- Needed: 360 a year, three on each floor robot.
- Purpose: holds a 25 mm pivot pin in its lug, endwise and against turning, and comes off with a hex key.
- Datum: the pin's axis and the lug's outer face.
- The pin has a slot on one side, 4.2 wide, starting 0.1 below the lug's face. Its flat floor lies 9 from the axis.
- The lug has two M6 threads, 14 to each side and 24 above the axis. It is 70 wide and reaches 58 above the axis, where a plate begins.
- Bush friction can turn the pin with about 9 N m. Endwise forces are small.
- Underside of the vehicle: dust, damp floors.

A flat plate can do both jobs if its straight edge enters the slot. I cut it from 4 mm S235, which leaves 0.2 play in the slot's width, and zinc-plate it against damp.

The edge lies 9.2 from the axis, so it reaches 3.3 mm into the slot and stays 0.2 off its floor. When the pin tries to turn, the floor's end presses on this edge about 8.4 from the middle: 9 / 0.0084 = 1.1 kN, which two M6 screws hold.

The plate is 50 x 26.8, leaving at least 7 mm of metal round the 6.6 holes. It is symmetrical, so either face can lie on the lug, and it needs no bend or machining.

The model, in FreeCAD:

```python
"""Keeper."""

import FreeCAD as App
import Part
from FreeCAD import Vector

KEEPER_T = 4
KEEPER_FLAT = 9
KEEPER_TOP = 36
KEEPER_W = 50
KEEPER_SCREW = (14, 24)
CLEAR = {3: 3.4, 4: 4.5, 5: 5.5, 6: 6.6, 8: 9, 10: 11}
Z = Vector(0, 0, 1)
SIDES = (-1, 1)


def drill(shape, points, way, d, depth):
    """Holes that enter at the points; way is the direction out of the face."""
    return shape.cut([Part.makeCylinder(d / 2, depth, p, -way) for p in points])


keeper = Part.makeBox(
    KEEPER_W,
    KEEPER_TOP - KEEPER_FLAT - 0.2,
    KEEPER_T,
    Vector(-KEEPER_W / 2, KEEPER_FLAT + 0.2, 0),
)
keeper = keeper.makeFillet(3, [e for e in keeper.Edges if e.BoundBox.ZLength > KEEPER_T / 2])
keeper = drill(
    keeper,
    [Vector(k * KEEPER_SCREW[0], KEEPER_SCREW[1], 0) for k in SIDES],
    -Z,
    CLEAR[6],
    KEEPER_T,
)

result = keeper
Part.show(result)
```
